Two pivots on a robot arm run on taper roller bearings in aluminium housings. One is open at one end and the other at both, and each of these three ends needs a cap. One design should fit all. Depths are from the housing's outer face.

- Bore: Ø47, in a round face at least 70 mm across that can be tapped.
- At two places the cap also holds the bearing's outer ring (Ø47, its back 10 mm deep) through a 0.5 mm shim that sets the preload. Whatever presses there needs a bore of at least 41 mm, so that the cage runs free. Thrust: up to 1 kN in work, about 8 kN in a crash.
- At the third place the ring ends deeper and the cap only closes the bore.
- A Ø30 washer and a screw head rise to 1.6 mm below the face.
- One cap must also overlap a Ø16 pin hole centred 39 mm from the axis, so that the pin cannot creep out.
- Grease inside, oil mist outside; 1200 a year.

The outer ring's back lies 10 mm deep and the shim takes 0.5, so the cap has a spigot 9.5 mm long. It is a ring, 41 mm inside to free the cage and 46.94 mm outside to slide into the bore. The washer and screw head fit within it, 1.6 mm under the cap. At the third place the same spigot simply ends short of the bearing.

The pin hole sets the outside diameter. Its near edge lies 39 − 8 = 31 mm from the axis, and a Ø66 cap laps it by 2 mm.

Three M4 countersunk screws on a 55 mm circle hold the cap. In a crash each carries 8/3 = 2.7 kN, less than half of what a class 10.9 screw takes. Their heads lie flush in the 5 mm flange.

Turning C45 bar gives spigot and flange square to each other, which matters because the cap sets the bearing's preload. Holes are drilled and countersunk on the mill, then the cap is blackened.

CAD program (build123d, mm):

```python
"""Pivot cap."""

import math
from typing import NamedTuple
from build123d import *

LEAD_IN = 0.5
PLAY = 0.03
PITCH = {3: 0.5, 4: 0.7, 5: 0.8, 6: 1, 8: 1.25, 10: 1.5, 12: 1.75, 14: 2, 16: 2}
CLEARANCE = {3: 3.4, 4: 4.5, 5: 5.5, 6: 6.6, 8: 9, 10: 11, 14: 15.5, 16: 17.5}
OUT = (0, 0, 1)


def polar(r, angle, about=(0, 0)):
    return (about[0] + r * math.cos(math.radians(angle)), about[1] + r * math.sin(math.radians(angle)))


def ring(pcd, count, start=0, about=(0, 0)):
    return [polar(pcd / 2, start + 360 * k / count, about) for k in range(count)]


def on_z(z, spots=((0, 0),)):
    return [(x, y, z) for x, y in spots]


def corner(a, b, c):
    """The round of radius b[2] in the corner a, b, c: centre, signed radius, and its two ends."""
    here = Vector(*b[:2])
    u, v = (Vector(*a[:2]) - here).normalized(), (Vector(*c[:2]) - here).normalized()
    half = math.radians(u.get_angle(v)) / 2
    centre = here + (u + v).normalized() * b[2] / math.sin(half)
    return centre, math.copysign(b[2], v.cross(u).Z), here + u * b[2] / math.tan(half), here + v * b[2] / math.tan(half)


def path(points):
    """Lines through the points (x, y), rounded at those that have a radius as well."""
    edges, last = [], Vector(*points[0][:2])
    for a, b, c in zip(points, points[1:], [*points[2:], None]):
        if c and len(b) > 2 and b[2]:
            centre, r, start, end = corner(a, b, c)
            edges += [Edge.make_line(last, start), Edge.make_three_point_arc(start, centre + (Vector(*b[:2]) - centre).normalized() * abs(r), end)]
            last = end
        else:
            edges.append(Edge.make_line(last, b[:2]))
            last = Vector(*b[:2])
    return edges


def profile_face(points):
    return Face(Wire(path([*points, points[0]])))


def spun(points):
    """The solid of a profile (radius, z) about Z."""
    return Solid.revolve(Plane.XZ * profile_face(points), 360, Axis.Z)


class Holes(NamedTuple):
    """Like holes, with their mouths at the points "at" of a face that looks along "way". kind: plain, tapped, seat (H7, with a lead-in) or sunk (countersunk)."""
    d: float
    depth: float
    at: list
    way: tuple = OUT
    kind: str = "plain"
    counterbore: tuple = ()
    pitch: float = 0
    point: float = 0  # the drill's point stays under the floor

    def places(self, height=0.0):
        return [Location(Plane(Vector(p) + Vector(self.way) * height, z_dir=self.way)) for p in self.at]

    def lead(self):
        return self.pitch or PITCH[self.d]

    def core(self):
        """The tap drill."""
        return round(self.d - self.lead() + 0.01, 1)

    def threads(self):
        return [thread(self.d, p, Vector(p) - Vector(self.way) * self.depth, pitch=self.lead()) for p in self.at]


def thread(d, start, end, male=False, pitch=0):
    return {"male": male, "d": d, "pitch": pitch or PITCH[d], "from": tuple(start), "to": tuple(end)}


def sunk_d(d):
    """The countersink for the ISO 10642 screw of a clearance hole d."""
    return 2.24 * next(m for m, hole in CLEARANCE.items() if hole == d)


def drill(*features):
    tools = []
    for h in features:
        r, over = h.d / 2, 1.5
        wall = [(r, over), (r, -h.depth)]
        if h.kind == "tapped":
            wall += [(h.core() / 2, -h.depth), (h.core() / 2, -h.depth - 3 * h.lead())]
        elif h.kind in ("seat", "sunk"):
            mouth = LEAD_IN if h.kind == "seat" else sunk_d(h.d) / 2 - r
            wall[:1] = [(r + mouth + 0.3, 0.3), (r, -mouth)]
        elif h.counterbore:
            wall[:1] = [(h.counterbore[0] / 2, over), (h.counterbore[0] / 2, -h.counterbore[1]), (r, -h.counterbore[1])]
        tool = spun([(0, wall[0][1]), *wall, (0, wall[-1][1] - h.point)])
        tools += [place * tool for place in h.places()]
    if tools:
        add(tools, mode=Mode.SUBTRACT)


def turned(profile, *features):
    """A piece revolved from its profile (radius, z), with its holes."""
    section = Plane.XZ * profile_face(profile)
    with BuildPart() as piece:
        revolve(section, axis=Axis.Z)
        drill(*features)
    return piece.part


TAPER = (25, 47, 15)
TAPER_ABUTMENTS = (30, 41)  # what bears on its cone is no larger, and what bears on its cup has no smaller bore, so that the cage runs free
CAP_D, CAP_T, CAP_SPIGOT, CAP_PCD = 66, 5, 9.5, 55
PIVOT_CAP = [(0, 0), (TAPER_ABUTMENTS[1] / 2, 0), (TAPER_ABUTMENTS[1] / 2, -CAP_SPIGOT), (TAPER[1] / 2 - PLAY - 0.5, -CAP_SPIGOT), (TAPER[1] / 2 - PLAY, 0.5 - CAP_SPIGOT), (TAPER[1] / 2 - PLAY, 0), (CAP_D / 2, 0), (CAP_D / 2, CAP_T - 0.4), (CAP_D / 2 - 0.4, CAP_T), (0, CAP_T)]
CAP_HOLES = Holes(4.5, CAP_T, on_z(CAP_T, ring(CAP_PCD, 3)), kind="sunk")

result = turned(PIVOT_CAP, CAP_HOLES)
```
